An operator's deck, 1,200 wide and 1,130 deep, rests on three parallel joists of 50 x 90 x 3 mm hollow section in S235, standing 90 high at 540 centres. This piece closes the deck's side between two neighbouring joist ends and holds up the edge of the 6 mm floor plate that lies on them. Its outer face is flush with the joists' ends. A person stepping on the very edge puts 1.5 kN on its middle. The deck is indoors in a welding shop; at four pieces a deck, 160 are needed a year.

Between joists at 540 centres and 50 wide there is a gap of 490 mm, so that is the length, with both ends sawn square and welded to the joists' sides.

I use the joists' own section, 50 x 90 x 3 in S235. Its top then lies level with theirs, so the floor plate rests on it without packing, and its underside is flush too. It also comes off the same bar at the saw. Strength does not decide: 1.5 kN in the middle gives 184 N m, and with a section modulus of about 19 cm³ that is 10 N/mm². A lighter angle would carry it, but it would be a second stock item and leave an open, dirt-catching edge. The piece needs no holes.

CAD program (CadQuery, mm):

```python
"""Deck edge."""

import cadquery as cq

DECK_D = 1130
JOIST, JOIST_WALL = (50, 90), 3
EDGE_TUBE = (*JOIST, JOIST_WALL, (DECK_D - 3 * JOIST[0]) / 2)


def tube(w, h, wall, length):
    """A hollow section along z from 0 to length."""
    outer = cq.Workplane("XY").rect(w, h).extrude(length).edges("|Z").fillet(1.5 * wall)
    inner = (
        cq.Workplane("XY")
        .rect(w - 2 * wall, h - 2 * wall)
        .extrude(length)
        .edges("|Z")
        .fillet(0.5 * wall)
    )
    return outer.cut(inner)


result = tube(*EDGE_TUBE)
```
